In each rod pivot two tapered roller bearings sit on a 40 mm ground pin, and a nut clamps their inner rings together. At nominal bearing widths the inner rings stand 8 mm apart. Something must fill that gap stiffly.

The preload is set at assembly by a pack of shim rings, 0.5 mm nominal and 0.1 to 1.3 mm in practice, which shares the gap. Nothing may touch the inner rings outside a 46 mm diameter, or it fouls the cages. Six pivots a robot makes 1,800 a year.

With 0.5 mm reserved for shims, the spacer is 7.5 mm long. A fitter then only changes the pack and never grinds the spacer.

Its bore is 40.2 mm, so it slides over the ground pin by hand. The outside uses the full 46 mm allowed. The wall is therefore 2.9 mm. At the chamfered ends π/4 × (44.4² − 40.2²) = 279 mm² carry the nut's clamping force, and even 40 kN would give only about 143 MPa.

It is turned from C45 bar and parted off, which suits 1,800 small rings. Both ends are then ground parallel within 0.01 mm, in batches, because a parted face is too rough and dished to hold a preload of 0.05 mm. The outer edges have 0.8 mm chamfers, which keep burrs away from the cages.

The model, in CadQuery:

```python
"""Eye spacer."""

import cadquery as cq

LEAD_IN = 0.8  # chamfer on the outer edges
SHIM = 0.5  # the pack at the bearings' nominal widths
EYE_SHIM = (40, 46)
ROD_BEARING = (40, 68, 19)
CAGE_ROOM = 8


EYE_SPACER = (ROD_BEARING[0] + 0.2, EYE_SHIM[1], CAGE_ROOM - SHIM)


def spacer(bore, d, long):
    r = d / 2
    return (
        cq.Workplane("XZ")
        .polyline([(bore / 2, 0), (r - LEAD_IN, 0), (r, LEAD_IN), (r, long - LEAD_IN), (r - LEAD_IN, long), (bore / 2, long)])
        .close()
        .revolve(360, (0, 0), (0, 1))
    )


result = spacer(*EYE_SPACER)
```
